We need a ring that holds the window of a waterproof hand light in its bezel for good. Heights run forward along the beam axis from the LED board's back.

The bezel is glass-filled nylon. Its bore has a radius of 30.2 from z 43.8 to 45.8, widens to 30.68 by z 46.3, and ends at the front edge, z 50. The ring must stay behind that edge.

The window is 57 mm across with its front at z 42.6. A rubber lip, 1.5 thick and reaching inward to radius 27.2, lies on it and must be held at 1.2. Outside radius 28.5 the rubber's front is bevelled, falling back 2 mm by radius 30. Keep a clear opening of at least 26 mm radius.

Pressure inside can reach 25 kPa, which pushes the window outward with 64 N. The joint must be watertight and survive drops, with no loose fasteners. Yearly need: 10,000.

A permanent, watertight joint to a nylon bezel points to welding, so the ring is moulded in the same PA6-GF30 and joined by ultrasonic shear.

Its outer radius is 30.6 mm against the bezel's 30.2 mm step. That leaves 0.4 mm a side to melt over a depth of 2 mm. The weld is then about 2π × 30.4 × 2 = 380 mm² in area, and 64 N loads it to only 0.17 MPa.

The flat back stops at z 43.8, which holds the rubber lip at 1.2 mm. The opening starts at a radius of 27 mm, so the back covers the whole lip, and flares to 28.5 mm at the front to pass wide light.

The ring is 5 mm high and ends 1.2 mm behind the bezel's edge, out of reach of a flat blow. It is pin-gated on its back at a radius of 29.3 mm, where the rubber's bevel leaves room for the gates' vestiges, clear of both the sealing lip and the weld rim.

The part in OpenSCAD (millimetres):

```openscad
// Lens ring. Drawn as moulded: its rim stands 0.4 mm a side into the bezel's step, and melts there.

$fn = 192;

RING_R = 30.6;
APERTURE_R = 27;
RING_FACE = 48.8;
LENS_AT = 39.6;
LENS_T = 3;
GASKET_FIT = 1.2;
LENS_SEAT = LENS_AT + LENS_T + GASKET_FIT;
RING_WELD_L = 2;

module ring() {
    rotate_extrude()
        polygon([
            [APERTURE_R, LENS_SEAT],
            [RING_R, LENS_SEAT],
            [RING_R, LENS_SEAT + RING_WELD_L + 0.5],
            [RING_R - 0.05, RING_FACE - 0.4],
            [RING_R - 0.4, RING_FACE],
            [APERTURE_R + 1.5, RING_FACE],
            [APERTURE_R + 0.1, LENS_SEAT + 1],
        ]);
}

ring();
```
